We need a splash-tight cap over the encoder at the back of a servo motor. It also carries the feedback socket. All Z values count rearward from the motor's mounting face, and angles from the horizontal.

It seats on the rear shield at Z 334, over a pilot 89.9 across that ends at Z 335.85, and squeezes an O-ring of 104 x 2. Four M4 threads, 7.5 deep, wait in the shield on a 96 circle at 45° and so on. Neighbouring screw heads leave a circle of 132.

Inside stand the encoder, 58 across to Z 384, its arm's feet, 88 across up to Z 337, and a board whose wires rise to Z 402. End by Z 450.

The socket comes on a plate of 42 x 44, centred at Z 368 and leaning 24° from upright toward the 45° screw. It needs a flat 49.5 from the axis, a 28 hole for its nut, and four M3 threads: 17 before and behind the centre, 16 to the far side and 10 toward that screw. IP65; 3,000 a year.

A thin cup with a pad and screw channels, at 3,000 a year, suits pressure die casting in A380. The wall is 2.5, with 1° of draft, and the cup ends at Z 408. Its floor at 405.5 leaves 3.5 over the wires.

The four screws run the whole length, from the flat end to the shield, in ribs on the diagonals. The foot can so stay at 114, well inside the neighbouring heads. Their channels open into the cup, which lets the die's core form them with 0.7° of draft. It also means that each head needs a sealing washer.

The mouth is faced and bored to 90, which gives 0.1 of play on the pilot and a true face for the O-ring. The socket's pad is cast 0.2 to 1 proud, because of its draft, and milled flat. Behind it the wall is about 4.5 thick, to give the M3 screws thread. Their holes go through into the cup, so these heads need sealing washers too.

The part in build123d (millimetres):

```python
"""Encoder cover."""

from math import cos, hypot, radians, sin, tan
from build123d import *

FRAME = 140
CLEAR = {3: 3.4, 4: 4.5, 5: 5.5, 6: 6.6}
LEAD_IN = 0.5
REAR_BEARING, REAR_BEARING_AT = (25, 52, 15, 33.6), 321
KEEPER_AT, KEEPER_NIP = REAR_BEARING_AT + REAR_BEARING[2], 0.15  # the motor's rear bearing ends at KEEPER_AT, and the shield's pilot 0.15 before it
COVER_AT = 334
COVER_PILOT_D, DECK_AT = 90, KEEPER_AT - KEEPER_NIP
COVER_D, COVER_END, COVER_WALL, DIE_DRAFT = 92, 408, 2.5, 1
COVER_FOOT_D = 115
FOOT_TURNED_D = 114
COVER_FOOT_THICK = 4
COVER_CIRCLE, COVER_ANGLES, COVER_RIB_D, CHANNEL_D, CHANNEL_CAP, RIB_DRAFT = 96, (45, 135, 225, 315), 8, 4.6, 5, 0.7
PAD_TILT, PAD_HIGH, PAD_WIDE, PAD_LONG, PAD_AT, PAD_WALL, PAD_HOLE_D = 24, 49.5, 42, 44, 368, 4.5, 28
PAD_END = PAD_AT + PAD_LONG / 2
HOLDER_SCREWS = [(u, v) for u in (-16, 10) for v in (-17, 17)]  # one pair stands in, clear of the cover screw


def polar(radius, angle):
    return radius * cos(radians(angle)), radius * sin(radians(angle))


def on_circle(diameter, angles):
    return [polar(diameter / 2, a) for a in angles]


def slope(angle):
    return tan(radians(angle))


def outline(points, plane=Plane.XY):
    """A sketch through (u, v) or (u, v, corner radius)."""
    if sum(a[0] * b[1] - b[0] * a[1] for a, b in zip(points, points[1:] + points[:1])) < 0:
        points = points[::-1]
    with BuildSketch(plane) as sketch:
        Polygon(*[p[:2] for p in points], align=None)
        for radius in sorted({p[2] for p in points if len(p) > 2}):
            corners = [p for p in points if p[2:] == (radius,)]
            fillet([v for v in sketch.vertices() if any(hypot(v.X - p[0], v.Y - p[1]) < 1e-5 for p in corners)], radius)
    return sketch.sketch


def section(points):
    """Half a section through (radius, z), to be revolved about Z."""
    return outline(points, Plane.XZ)


def ring(bore, outside, start, end):
    return section([(bore / 2, start), (outside / 2, start), (outside / 2, end), (bore / 2, end)])


PAD_FACE = Plane(origin=(*polar(PAD_HIGH, 90 - PAD_TILT), PAD_AT), x_dir=(*polar(1, -PAD_TILT), 0), z_dir=(*polar(1, 90 - PAD_TILT), 0))
PAD_CUT_FROM = PAD_AT - PAD_LONG / 2 - 2
DIE_STOCK = 0.5


def cover_room():
    """What the die's core leaves free: the cup, a channel for each long screw, and the hollow under the pad."""
    start, floor = COVER_AT - DIE_STOCK, COVER_END - COVER_WALL
    inner = COVER_D / 2 - COVER_WALL
    with BuildPart() as room:
        revolve(section([(0, start), (inner + (floor - start) * slope(DIE_DRAFT), start), (inner, floor, 1.5), (0, floor)]), Axis.Z)
        with BuildSketch(Plane.XY.offset(COVER_END - CHANNEL_CAP)):
            with PolarLocations(COVER_CIRCLE / 2 - 4, len(COVER_ANGLES), COVER_ANGLES[0]):
                SlotCenterToCenter(8, CHANNEL_D)
        extrude(amount=start - COVER_END + CHANNEL_CAP, taper=-RIB_DRAFT)
        with BuildSketch(Plane.XY.offset(PAD_END - COVER_WALL).rotated((0, 0, -PAD_TILT))):
            with Locations((0, PAD_HIGH - PAD_WALL - 10.5)):
                RectangleRounded(PAD_WIDE - 2 * COVER_WALL, 20, 1)
        extrude(amount=start - PAD_END + COVER_WALL, taper=-DIE_DRAFT)
    return room.part


def cover_body():
    """The outside, as the die's cavity forms it."""
    start, foot = COVER_AT - DIE_STOCK, COVER_AT + COVER_FOOT_THICK
    with BuildPart() as casting:
        revolve(section([(0, start), (COVER_FOOT_D / 2, start), (COVER_FOOT_D / 2 - 0.2, foot, 1), (COVER_D / 2 + (COVER_END - foot) * slope(DIE_DRAFT), foot, 1.5),
                         (COVER_D / 2, COVER_END, 2), (0, COVER_END)]), Axis.Z)
        with BuildSketch(Plane.XY.offset(COVER_END)):
            with PolarLocations(COVER_CIRCLE / 2 - 3, len(COVER_ANGLES), COVER_ANGLES[0]):
                SlotCenterToCenter(6, COVER_RIB_D)
        extrude(amount=foot - 1 - COVER_END, taper=-RIB_DRAFT)
        with BuildSketch(Plane.XY.offset(PAD_END).rotated((0, 0, -PAD_TILT))):
            with Locations((0, PAD_HIGH + 0.2 - 10)):
                RectangleRounded(PAD_WIDE, 20, 1)
        extrude(amount=foot - 1 - PAD_END, taper=-DIE_DRAFT)
    return casting.part


COVER_BORE = [(COVER_PILOT_D / 2 + LEAD_IN, COVER_AT), (COVER_PILOT_D / 2, COVER_AT + LEAD_IN), (COVER_PILOT_D / 2, DECK_AT + 1), (COVER_PILOT_D / 2 - 1, DECK_AT + 2)]

with BuildPart() as cover:
    add(cover_body())
    add(cover_room(), mode=Mode.SUBTRACT)
    revolve(ring(FOOT_TURNED_D, FRAME, COVER_AT - 2, COVER_AT + COVER_FOOT_THICK + 1), Axis.Z, mode=Mode.SUBTRACT)
    revolve(section([(0, COVER_AT - 2), (FRAME, COVER_AT - 2), (FRAME, COVER_AT), *COVER_BORE, (0, DECK_AT + 2)]), Axis.Z, mode=Mode.SUBTRACT)
    with Locations(Plane.XY.offset(COVER_END)):
        with Locations(*on_circle(COVER_CIRCLE, COVER_ANGLES)):
            Hole(CLEAR[4] / 2, CHANNEL_CAP + 1)
    with BuildSketch(PAD_FACE):  # the seat of the socket's plate is milled flat
        Rectangle(PAD_WIDE + 10, 2 * (PAD_AT - PAD_CUT_FROM))
    extrude(amount=3, mode=Mode.SUBTRACT)
    with Locations(PAD_FACE):
        Hole(PAD_HOLE_D / 2, PAD_WALL + 4)
        with Locations(*HOLDER_SCREWS):
            Hole(3 / 2, PAD_WALL + 2)

result = cover.part
```
